Shelves in an incubator hang at different heights from slotted posts: four on the side walls, and one at the back on the air duct's panel. Heights in mm above the chamber floor.
- M4 threads in the wall at 103 and 763.
- The post's face must stand 10 off the wall.
- Side rails hook in with a 1 thick plate, 13 high, reaching 8 behind the face and dropping 6. A 6 wide catch enters the next opening, 55 higher. A heel bears on the face down to 45 below the opening's middle.
- Rear clips are 8 thick and hook 14.5 high.
- Openings needed from about 160 to 700.
- Air leaves under the duct panel, whose edge is at 10; keep that gap free.
- Up to 75 N from each hook. Damp, washed by hand.
- 2,000 a year.

The hooks need space behind the face, so the post is a channel: 30 mm wide, with 10 mm sides that stand on the wall. In 1 mm sheet this leaves 9 mm inside, of which the hooks take 7. It is 304 stainless, laser cut and folded.

Eleven slots at a pitch of 55 run from 158 to 708 above the floor. They are 10 wide, which gives the 8 mm clip 1 mm on each side. At 25 high they leave room to lift a 14.5 mm hook in and drop it. A 1 mm hook on a 1 mm edge carries 75 N at 75 MPa, well below yield.

The channel is 775 long. Its plain foot gives the lowest rail's heel something to bear on, and ends level with the duct panel's edge at 10. The two 4.8 mm screw holes lie beyond the slots, where a 9 mm spacer tube fits inside and keeps the screw from crushing the channel.

CAD program (OpenSCAD, mm):

```openscad
// Upright. Y points up from the middle of its slots, 433 above the chamber floor; the face is at Z = 0 and the wall at Z = 10.

$fn = 96;

SHELF_T = 1;
BEND_R = 1;
CLEAR = 4.8;
FLOOR_Z = 380;
OUTLET = 10;
SHELF_Z = 587;
SHELF_PITCH = 220;
SHELF_LIP = 13;
UPRIGHT_W = 30;
UPRIGHT_H = 10;
UPRIGHT_L = 775;
SLOT = [10, 25];
SLOT_PITCH = 55;
SLOT_COUNT = 11;
NECK = 7;
HOOK_Z = SHELF_LIP - NECK + 0.5; // from a ledge up to the lower edge of its slot
LEDGE_Z = [for (k = [0:2]) SHELF_Z - SHELF_LIP + k * SHELF_PITCH];
UPRIGHT_Z = LEDGE_Z[0] + HOOK_Z + SLOT[1] / 2 + (SLOT_COUNT - 3) * SLOT_PITCH / 2; // the middle of its slots
UPRIGHT_SPAN = (SLOT_COUNT + 1) * SLOT_PITCH;

middle_y = FLOOR_Z + OUTLET + UPRIGHT_L / 2 - UPRIGHT_Z;
eps = 0.01;

// rectangle standing on y = 0, with its two lower corners rounded
module bent_section(w, h, r) {
    hull() {
        for (x = [-1, 1])
            translate([x * (w / 2 - r), r])
                circle(r);
        translate([-w / 2, r])
            square([w, h - r]);
    }
}

module channel() {
    translate([0, middle_y, 0])
        rotate([90, 0, 0])
            linear_extrude(UPRIGHT_L, center = true)
                difference() {
                    bent_section(UPRIGHT_W, UPRIGHT_H, BEND_R + SHELF_T);
                    translate([0, SHELF_T])
                        bent_section(UPRIGHT_W - 2 * SHELF_T, UPRIGHT_H, BEND_R);
                }
}

module slots() {
    for (i = [0:SLOT_COUNT - 1])
        translate([0, (i - (SLOT_COUNT - 1) / 2) * SLOT_PITCH, 0])
            cube([SLOT[0], SLOT[1], 4], center = true);
}

module screw_holes() {
    for (y = [-UPRIGHT_SPAN / 2, UPRIGHT_SPAN / 2])
        translate([0, y, -eps])
            cylinder(h = UPRIGHT_H, d = CLEAR);
}

difference() {
    channel();
    slots();
    screw_holes();
}
```
